A camera head tilts ±90 degrees inside a fixed frame. Its motor rides in the head and climbs round a gear that stays with the frame; please design that gear.

Datum: the tilt axis, and the head's side plate at z = 0, flush with a bearing whose inner ring is 13.8 mm across. The frame's face is at z = 14.5, with two countersunk M3 holes 12 mm above and below the axis. A 9.98 mm pivot pin passes through. The motor's stainless pinion has 18 teeth of module 1, 20 degrees, at 36 mm centres, with its teeth at z = 1 to 7. A 4 mm pin stands 3.5 mm out of the side plate at a 21 mm radius, straight aft at zero tilt, and must stop the head just past 90 degrees either way. Peak torque is 4.5 N m. It runs in sea water without grease. 30 a year.

The centre distance fixes the tooth count: 2 × 36 - 18 = 54. Peak tooth force is 4.5 / 0.027 = 167 N, which on a 6 mm face bends the teeth with 167 / (6 × 0.4) = 70 MPa. Phosphor bronze takes that, resists sea water and doesn't gall on a stainless pinion. The blank is turned from bar and the teeth are hobbed.

A 13.5 mm boss, 1 mm high, touches only the bearing's inner ring and keeps the rim off the moving side plate. A 32 mm hub reaches to the frame at z = 14.5, with two M3 threads 8 mm deep for the frame's screws. The bore is reamed to 10.02 mm for the pin.

The end stop is milled into the rim's underside: an arc slot on the 21 mm radius, 4.4 mm wide and 3 mm deep, to 93 degrees each way. The pin clears its floor by 0.5 mm. At full torque the pin presses on the slot's end with 4.5 / 0.021 = 214 N.

CAD program (build123d, mm):

```python
"""Wheel. The tilt wheel. The boss at z = 0 bears on the bearing's inner ring, and the hub on the frame."""

import math
from build123d import *

PITCH = {3: 0.5, 4: 0.7, 5: 0.8, 6: 1, 8: 1.25}
LEAD_IN = 0.4
PIN_D = 10
PIVOT_GAP = 14.5
RACE_R = 6.75
MODULE = 1
WHEEL_TEETH = 54
GEAR_W = 6
BACKLASH = 0.1
WHEEL_SCREW_R, STOP_R, STOP_ANGLE, STOP_PIN_D, STOP_SLOT_DEPTH = 12, 21, 93, 4, 3


def polar(r, angle):
    return r * math.cos(math.radians(angle)), r * math.sin(math.radians(angle))


def frame(origin, z_dir, x_dir=None):
    return Location(Plane(origin, x_dir=x_dir, z_dir=z_dir))


def outline(points):
    """A closed face through (a, b) points; (a, b, r) is reached by an arc of radius r, clockwise if r is positive."""
    edges = []
    for start, end in zip(points, [*points[1:], points[0][:2]]):
        a, b = Vector(*start[:2]), Vector(*end[:2])
        if a == b:
            continue
        if len(end) == 2:
            edges.append(Edge.make_line(a, b))
        else:
            rise = abs(end[2]) - math.sqrt(end[2] ** 2 - (b - a).length ** 2 / 4)
            left = Vector(0, 0, 1).cross(b - a).normalized()
            edges.append(Edge.make_three_point_arc(a, (a + b) / 2 + left * math.copysign(rise, end[2]), b))
    return Face(Wire(edges))


def turned(points, axis=Axis.Z):
    """A body of revolution from its half section (radius, place along the axis)."""
    with BuildPart() as body:
        with BuildSketch(Plane.XZ if axis == Axis.Z else Plane.XY):
            add(outline(points))
        revolve(axis=axis)
    return body.part


def bore(r, z0, z1, lead_in=LEAD_IN):
    """The side of a through bore, with a lead-in at each end, from z1 down to z0."""
    return [(r + lead_in, z1), (r, z1 - lead_in), (r, z0 + lead_in), (r + lead_in, z0)]


def hole(at, along, d, depth, **more):
    return dict(at=tuple(at), along=tuple(along), d=d, depth=depth, **more)


def tapped(at, along, size, depth, pitch=None):
    pitch = pitch or PITCH[size]
    return hole(at, along, round((size - pitch) * 20) / 20, depth + round(2 * pitch + 0.5, 1), tap=size, tap_depth=depth, pitch=pitch)


def drill(holes):
    """Takes the holes out of the piece that is being built; a depth is that of the full diameter."""
    tools = []
    for h in holes:
        r, depth = h.get("ream", h["d"]) / 2, h["depth"]
        wall = [(r, depth), (0, depth + 0.6 * r)]
        if "tap" in h:
            wall = [(h["tap"] / 2, 0), (h["tap"] / 2, h["tap_depth"]), (r, h["tap_depth"]), *wall]
        elif "countersink" in h:
            wall = [(h["countersink"] / 2, 0), (r, h["countersink"] / 2 - r), *wall]
        elif "counterbore" in h:
            wide, deep = h["counterbore"]
            wall = [(wide / 2, 0), (wide / 2, deep), (r, deep), *wall]
        else:
            wall = [(r, 0), *wall]
        section = Plane.XZ * outline([(0, -0.2), (wall[0][0], -0.2), *wall[1:]] if wall[0][0] == wall[1][0] else [(0, -0.2), (wall[0][0], -0.2), *wall])
        tools.append(frame(h["at"], h["along"]) * Solid.revolve(section, 360, Axis.Z))
    if tools:
        add(tools, mode=Mode.SUBTRACT)


def teeth(count):
    """The outline of an involute spur gear, 20 degrees, with a tooth on +X."""
    pitch_r = MODULE * count / 2
    base_r, tip_r, root_r = pitch_r * math.cos(math.radians(20)), pitch_r + MODULE, pitch_r - 1.25 * MODULE
    involute = lambda r: math.tan(a := math.acos(min(base_r / r, 1))) - a
    half = lambda r: math.degrees((math.pi * MODULE - BACKLASH) / (4 * pitch_r) + involute(pitch_r) - involute(r))
    edges, step = [], 360 / count
    for k in range(count):
        at = lambda r, side: Vector(*polar(r, k * step + side * half(r)))
        edges += [Edge.make_three_point_arc(at(root_r, -1), at(pitch_r, -1), at(tip_r, -1)), Edge.make_line(at(tip_r, -1), at(tip_r, 1)),
                  Edge.make_three_point_arc(at(tip_r, 1), at(pitch_r, 1), at(root_r, 1)), Edge.make_line(at(root_r, 1), polar(root_r, (k + 1) * step - half(root_r)))]
    return Face(Wire(edges))


def cut_teeth(count, z0, z1):
    with BuildSketch(Plane.XY.offset(z0)) as gaps:
        Circle(MODULE * count / 2 + 3)
        add(teeth(count), mode=Mode.SUBTRACT)
    return Solid.extrude(gaps.sketch.face(), (0, 0, z1 - z0))


DOWN = (0, 0, -1)


def gear_r(count):
    return MODULE * (count / 2 + 1)


WHEEL_RIM = [(RACE_R, 0), (RACE_R, 1), (gear_r(WHEEL_TEETH), 1), (gear_r(WHEEL_TEETH), 1 + GEAR_W)]
WHEEL_OUTSIDE = [*WHEEL_RIM, (16, 1 + GEAR_W), (16, PIVOT_GAP - 0.5), (15.5, PIVOT_GAP)]
WHEEL_BORE_R = PIN_D / 2 + 0.01
WHEEL_HOLES = [tapped((0, s * WHEEL_SCREW_R, PIVOT_GAP), DOWN, 3, 8) for s in (1, -1)]


def stop_slot():
    with BuildSketch() as slot:
        SlotArc(Edge.make_circle(STOP_R, start_angle=-STOP_ANGLE, end_angle=STOP_ANGLE), STOP_PIN_D + 0.4)
    return slot.sketch


with BuildPart() as wheel:
    add(turned(WHEEL_OUTSIDE + bore(WHEEL_BORE_R, 0, PIVOT_GAP)))
    add(cut_teeth(WHEEL_TEETH, 0, PIVOT_GAP), mode=Mode.SUBTRACT)
    with BuildSketch(Plane.XY.offset(1)):  # the stop pin runs in this slot
        add(stop_slot())
    extrude(amount=STOP_SLOT_DEPTH, mode=Mode.SUBTRACT)
    drill(WHEEL_HOLES)

result = wheel.part
```
